Design the part that keeps a swivelling eye on its pin, for a dog-leash clip.
- The hardened steel pin is 5 mm across. Its groove is 1.6 mm wide, with a 3.2 mm root and 0.3 mm corner radii, and 2.6 mm of pin stands beyond it.
- A steel washer, 8.6 mm outside with a 5.2 mm hole, turns against the part and pushes it toward the pin's end with up to 4 kN.
- The eye is already on the pin, and its loop closes over the pin's end, so there is access from the side.
- Once fitted, it must never come off.
- A sewn strap lies close by, so there may be no sharp edges.
- Outdoors, unoiled; 100,000 a year.

With the loop in the way, the part has to come from the side. I make it an open horseshoe, stamped from 1.5 mm strip, pushed into the groove and squeezed shut for good. It has to bend without cracking, so it is soft 304.

Shut, it has a 3.2 mm bore on the groove's root and an 8.6 mm outside, like the washer. The inner edges are rounded by 0.3 mm to seat in the groove's corners. A 1.2 mm gap remains, with its outer corners rounded to 0.8 mm for the strap's sake. Stamping alone would leave the rims of the outside and of the gap square, and sharp enough to fray the strap, so they get the same 0.3 mm round as the inner edges. The die coins it, and the open horseshoes are tumbled before fitting to clear the burrs. Only the gap's two corners on the groove's root stay sharp, hidden under the pin's end.

The ledge between 3.2 and 5 mm, less the gap and its rounded edges, is about 9.9 mm², so 4 kN presses with 405 MPa. Soft 304 yields below that. I accept a small dent at breaking load, but samples must show that the ring stays shut.

The part in CadQuery (millimetres):

```python
"""Collar."""

import cadquery as cq

GROOVE_D = 3.2
GROOVE_R = 0.3
WASHER_D = 8.6
COLLAR_T = 1.5
COLLAR_GAP = 1.2
COLLAR_R = 0.8

collar = (
    cq.Workplane("XY")
    .circle(WASHER_D / 2)
    .circle(GROOVE_D / 2)
    .extrude(COLLAR_T)
)

gap = cq.Workplane("XY").box(
    COLLAR_GAP, WASHER_D, COLLAR_T, centered=(True, False, False)
)

result = (
    collar.cut(gap)
    .edges("|Z").edges(">Y").fillet(COLLAR_R)
    # All round: the bore's edges seat in the groove's corners, the others spare the strap
    .faces("|Z").edges().fillet(GROOVE_R)
)
```
